Wanted: a pulley for the end of a sliding boom, where a 2.5 mm stainless wire cord turns back on itself. The cord's two runs are 64 mm apart, centre to centre, and lie in one plane. The pulley turns on a sealed 6200 bearing, 10 x 30 x 9 mm, centred on that plane and clamped by its inner ring. If the slide jams, the cord pulls 600 N in each run; normally it passes at 0.2 m/s, both ways, all day. Rain and paint dust reach it. 120 a year.

The cord's runs fix a 64 mm pitch circle, 25 times the cord, which is kind to it. The groove's floor is 61.3 mm across, so the cord's centre lies on the pitch within 0.1 mm. Flanks open from 3 mm at the floor to 6 mm at the 72 mm rim, and the rim stands clear above the cord, so a slack cord stays in.

The body is 12 mm wide, turned from 6061-T6. The bearing seat is 29.98 mm, a light press on the 30 mm ring, with a 2 mm shoulder on one side. Seat and groove are cut in one set-up so that they run true to each other.

A jam loads the bearing with 2 x 600 = 1,200 N, about half its static rating. Hard anodising, 0.03 mm thick, keeps the cord from wearing the groove. The bearing seat is masked for it: half the layer grows outward, which would narrow the seat to 29.95 mm, and a press of 0.05 mm would pinch the bearing.

The model, in CadQuery:

```python
"""Idler."""

import cadquery as cq

CORD = 2.5
IDLER_PITCH = 64
IDLER_BEARING = (10, 30, 9)

seat, rim, root, face = IDLER_BEARING[1] / 2 - 0.01, IDLER_PITCH / 2 + 4, (IDLER_PITCH - CORD) / 2 - 0.1, IDLER_BEARING[2] / 2

# closed (radius, z) profile, revolved about Z
result = (
    cq.Workplane("XZ")
    .polyline([
        (seat - 2, -6),
        (rim - 0.5, -6),
        (rim, -5.5),
        (rim, -3),
        (root, -1.5),
        (root, 1.5),
        (rim, 3),
        (rim, 5.5),
        (rim - 0.5, 6),
        (seat + 0.5, 6),
        (seat, 5.5),
        (seat, -face),
        (seat - 2, -face),
    ])
    .close()
    .revolve(360, (0, 0), (0, 1))
)
```
